Lower half of the shell of a QSFP+ cable plug. Datum: x rearward from the cage's mouth, y from the middle, z up from the nose's underside.

- Nose 18.35 wide; cover joins at z = 6.4.
- M1.6 screws from below at (-23, 0) and (8, ±6.6); the cover's front boss ends at z = 3.
- Card 16.4 x 1.0, underside z = 2.25, x = -50.7 to -25.7; edge notches 2.4 x 0.8 at x = -29.3.
- Cage flaps catch at x = -18.6, with 125 N.
- Slider arms 0.46 thick, z = 2.25 to 6.25, outer faces at y = ±9.1, travel 1.8. Teeth at x = 7.5 to 14.5 reach z = 0.65. Inturned tips (x = -25 to -22, y = 7.7 to 8.2) must not splay.
- Ahead of x = -17.7 the arms narrow to fingers, z = 3.5 to 5. From x = -14.4 to -18.75 the arms run 0.95 further in, then step out as cams that lift the flaps. Their lugs, at x = 10.7 to 11.16 and z = 3 to 4.2, reach in to y = ±7 and push the springs.
- Two springs, 2 across, 5.6 long, from x = 11.16 at y = ±7.5, z = 3.3.
- Four cable sleeves, together 9.9 x 9.1, x = 1 to 5; boot flange 11 x 9.8, x = 11.5 to 13.2; both centred at z = 4.25.
- No side cores; 50,000 a year.

The flaps, slider, springs and cable all need seats in one thin shell, so I cast it in zinc and nickel-plate it. Every inside pocket opens upward to the joint, which avoids side cores.

The latch shoulders are strips 1.0 mm high under the slider's fingers. Their flat faces are about 1.15 mm wide, but a flap bears only with the edge of its sheet, some 0.25 mm thick. Shared by these two shoulders and the cover's two, 125 N gives 125 MPa, against a yield of about 210 MPa for die-cast zinc. On one alone it would be 500 MPa, which could dent it. A slope ahead of each takes the lifted flap over.

Ahead of the cam notches the side wall stays whole, 0.73 mm thick at the joint, and keeps the arm tips from splaying. Slots from x = 7.5 to 16.3 give the 7 mm teeth their 1.8 mm stroke and stop them at both ends.

Each spring lies in a pocket of its fitted length, so it stays put before the cover closes. Ledges carry the card, and bosses in its notches take the plugging force. Stepped seats hold the sleeves and the boot's flange against a pull. The floor is 0.65 mm, and the screw heads are sunk.

The model, in CadQuery:

```python
"""QSFP base."""

from math import pi, radians, tan
import cadquery as cq

SIDES = (1, -1)
DRAFT = 1
OUTER_DRAFT = 0.6
WALL_DRAFT = 1.3
DEEP_DRAFT = 2.2
PLAY, FIT = 0.15, 0.1  # running and locating clearances, to each side
LEG_D = 4.2
FERRULE_D = 4.8
FERRULE_L = 4
SQUEEZE = 0.25
FERRULE_H, FERRULE_W = FERRULE_D - SQUEEZE, FERRULE_D + SQUEEZE * (pi / 2 - 1)
CARD_T = 1
CARD_LIFT = 2.25
CARD_RELIEF = 0.3
NOTCH_L = 2.4
NOTCH_DEPTH = 0.8
NOTCH_AT = 21.4
LONG_SCREW_HOLE = 2.3
HEAD_HOLE = 3.5
HEAD_SINK = 1.4
HEAD_BOSS_D = 4.8
SPRING_D = 2
SPRING_L = 5.6
Q_W = 18.35
Q_H = 8.5
Q_TIP = -52.4
Q_STOP = Q_TIP + 4.2
Q_CATCH, Q_EDGE, Q_CARD_W = Q_STOP + 29.6, Q_STOP - 2.5, 16.4
Q_FRONT = -43.9
Q_SPLIT = 6.4
Q_AXIS = Q_H / 2
Q_LOW = -1.6
Q_REAR = 18
Q_FLOOR = 0.65
Q_ROOM_W = 16.9
Q_ROOM_END = -21.6
Q_PASSAGE_W = 13
Q_FERRULE_X, Q_THROAT, Q_FLANGE_X, Q_FLANGE_W = 1, 8.6, (11.5, 13.2), 11
Q_CLAMPS, Q_CLAMP_Y = [(Q_FRONT, -40), (-27.6, -25.8)], 7.4
Q_FRONT_SCREW, Q_REAR_SCREWS, Q_BOSS_TOP = (-23, 0), [(8, 6.6 * s) for s in SIDES], 3
Q_BOOT = 9.8
Q_T, Q_BEND_R, Q_TRAVEL, CAM_ANGLE = 0.46, 0.5, 1.8, 40
Q_ARM_H = 2 * (Q_SPLIT - PLAY - Q_AXIS)
Q_FINGER_H = 1.5
Q_JOGGLE = 0.95
Q_CAM_FLAT, Q_SHOULDER_Y, Q_LEAD_OUT = 1, 8.7, 0.9  # the cams lift the cage's flaps 0.4 past the shoulders
Q_TUCK = 0.9
Q_TUCK_GAP = 0.5
Q_CAM_FOOT = Q_CATCH - PLAY
Q_CAM_TOP = Q_CAM_FOOT - Q_JOGGLE / tan(radians(CAM_ANGLE))
Q_TUCK_X = Q_CAM_TOP - Q_CAM_FLAT - Q_TUCK / tan(radians(CAM_ANGLE))
Q_GROOVE_Y, Q_GROOVE_Z, Q_DEEP_END = 8.4, Q_AXIS - Q_ARM_H / 2 - PLAY, -10.4
Q_NOTCH_END, Q_NOTCH_H = Q_TUCK_X - Q_TUCK_GAP, Q_FINGER_H + 0.8  # the arms bear in their grooves before the fingers can
Q_NOTCH_Z = (Q_AXIS - Q_NOTCH_H / 2, Q_AXIS + Q_NOTCH_H / 2)
Q_LANCE_X = (10.2, 15)
Q_LUG_H = 1.2
Q_LUG_Y = 7
Q_LUG_Z = 3.6
Q_TOOTH_X = (7.5, 14.5)
Q_TOOTH_H = 1.6
Q_SPRING_X, Q_SPRING_Y, Q_SPRING_Z = Q_LANCE_X[0] + Q_BEND_R + Q_T, 7.5, 3.3


def across(width, centre=0):
    return centre - width / 2, centre + width / 2


def grown(span, by):
    return span[0] - by, span[1] + by


def pad(x, y, z, r=0, edge=0, taper=DRAFT, pair=False):
    """A block with the plan x by y at z[0], drafted toward z[1]. r rounds its corners, edge its far edges; pair mirrors it in y."""
    root = cq.Plane((sum(x) / 2, sum(y) / 2, z[0]), (1, 0, 0), (0, 0, z[1] - z[0]))
    block = cq.Workplane(root).rect(x[1] - x[0], y[1] - y[0]).extrude(abs(z[1] - z[0]), taper=taper)
    if r:
        block = block.edges("not #Z").fillet(r)
    if edge:
        far = block.faces(">Z" if z[1] > z[0] else "<Z")
        block = (far.edges() if r else far.edges("|X")).fillet(edge)
    if pair:
        block = block.mirror("XZ", union=True)
    return block


def pins(places, d, z, taper=DRAFT):
    """Round bosses or holes, d across at z[0] and drafted toward z[1]."""
    height = abs(z[1] - z[0])
    pin = cq.Solid.makeCone(
        d / 2, d / 2 - height * tan(radians(taper)), height,
        cq.Vector(0, 0, z[0]), cq.Vector(0, 0, z[1] - z[0]),
    )
    return cq.Workplane("XY").pushPoints(places).eachpoint(lambda place: pin.moved(place), True)


def counterbores(places, face):
    return pins(places, HEAD_HOLE, (face, face + HEAD_SINK), taper=2 * DRAFT)


def qsfp_cable_way(body, way):
    """Seat for the four ferrules, throat, and groove for the boot, sunk into one half."""
    for x, width, height, edge in ((grown((Q_FERRULE_X, Q_FERRULE_X + FERRULE_L), 0.25), 2 * FERRULE_W + 0.1, 2 * FERRULE_H, FERRULE_H / 2 - 0.2),
                                   ((Q_FERRULE_X + 1, Q_REAR), Q_THROAT, Q_THROAT, LEG_D / 2),
                                   (grown(Q_FLANGE_X, 0.25), Q_FLANGE_W + 0.1, Q_BOOT, 0.7),
                                   ((Q_FLANGE_X[0] + 1, Q_REAR + 1), Q_BOOT, Q_BOOT, Q_BOOT / 4)):
        body = body.cut(pad(x, across(width + 0.35), (Q_SPLIT, Q_AXIS + way * height / 2), edge=edge, taper=DEEP_DRAFT))
    return body


def qsfp_lead_outs():
    """A slope ahead of each latch shoulder takes the lifted flap over from the cam."""
    return (
        cq.Workplane("XY", origin=(0, 0, Q_GROOVE_Z))
        .polyline([(Q_CATCH + FIT, Q_SHOULDER_Y - FIT / 2), (Q_CATCH + FIT, Q_W / 2), (Q_CATCH - Q_LEAD_OUT, Q_W / 2)])
        .close()
        .extrude(Q_SPLIT - Q_GROOVE_Z)
        .mirror("XZ", union=True)
    )


def qsfp_base_outside():
    return (
        pad((Q_FRONT, 1), across(Q_W), (Q_SPLIT, 0), edge=0.3, taper=OUTER_DRAFT)
        .union(pad((0, Q_REAR), across(Q_W), (Q_SPLIT, Q_LOW), edge=0.6, taper=OUTER_DRAFT))
        .cut(counterbores([Q_FRONT_SCREW], 0))
        .cut(counterbores(Q_REAR_SCREWS, Q_LOW))
    )


base = qsfp_base_outside()
# Room for the card and the pairs
base = (
    base
    .cut(pad((Q_FRONT + 1, Q_ROOM_END), across(Q_ROOM_W), (Q_SPLIT, Q_FLOOR), r=0.5, edge=0.4, taper=WALL_DRAFT))
    .cut(pad((Q_FRONT - 1, Q_FRONT + 2), across(Q_ROOM_W), (Q_SPLIT, CARD_LIFT - CARD_RELIEF), taper=WALL_DRAFT))
    .cut(pad((Q_ROOM_END - 1, Q_FERRULE_X + 1), across(Q_PASSAGE_W), (Q_SPLIT, Q_FLOOR), edge=0.4, taper=WALL_DRAFT))
)
for x in Q_CLAMPS:
    base = base.union(pad((x[0] + 0.1, x[1]), (Q_CLAMP_Y, Q_ROOM_W / 2 + 0.1), (Q_FLOOR, CARD_LIFT), pair=True))
base = base.union(pad(across(NOTCH_L - 2 * FIT, Q_EDGE + NOTCH_AT), (Q_CARD_W / 2 - NOTCH_DEPTH + FIT, Q_ROOM_W / 2 + 0.4), (Q_FLOOR, CARD_LIFT + CARD_T), r=0.5, pair=True))
base = qsfp_cable_way(base, -1)
# Grooves for the slider: arm, latch recess with its shoulder, cam notch, stop slot
base = (
    base
    .cut(pad((Q_CATCH + 1, Q_REAR + 1), (Q_GROOVE_Y, Q_W), (Q_SPLIT, Q_GROOVE_Z), pair=True))
    .cut(pad((Q_CATCH, Q_DEEP_END), (Q_GROOVE_Y - Q_JOGGLE, Q_W), (Q_SPLIT, Q_GROOVE_Z), pair=True))
    .cut(pad((Q_NOTCH_END, Q_CATCH + 1), (Q_GROOVE_Y - Q_JOGGLE, Q_W), (Q_SPLIT, Q_NOTCH_Z[0]), pair=True))
    .cut(qsfp_lead_outs())
    .cut(pad((Q_TOOTH_X[0], Q_TOOTH_X[1] + Q_TRAVEL), (Q_GROOVE_Y + 0.08, Q_W), (Q_GROOVE_Z, Q_GROOVE_Z - Q_TOOTH_H), taper=WALL_DRAFT, pair=True))
)
# A pocket holds each spring at its fitted length, on a ledge beside and under the lug's slot
base = (
    base
    .cut(pad((Q_SPRING_X - FIT, Q_SPRING_X + SPRING_L + FIT / 2), (Q_SPRING_Y - SPRING_D / 2 - PLAY, Q_W), (Q_SPLIT, Q_SPRING_Z - SPRING_D / 2 - FIT), pair=True))
    .cut(pad((Q_LANCE_X[0] - PLAY, Q_SPRING_X + 1), (Q_LUG_Y - 0.2, Q_W), (Q_SPLIT, Q_LUG_Z - Q_LUG_H / 2 - PLAY), pair=True))
    .union(pins([Q_FRONT_SCREW], HEAD_BOSS_D, (Q_FLOOR, Q_BOSS_TOP), taper=2 * DRAFT))
    .cut(counterbores([Q_FRONT_SCREW], 0))
    .cut(pins([Q_FRONT_SCREW, *Q_REAR_SCREWS], LONG_SCREW_HOLE, (Q_SPLIT, Q_LOW), taper=DEEP_DRAFT))
)

result = base
```
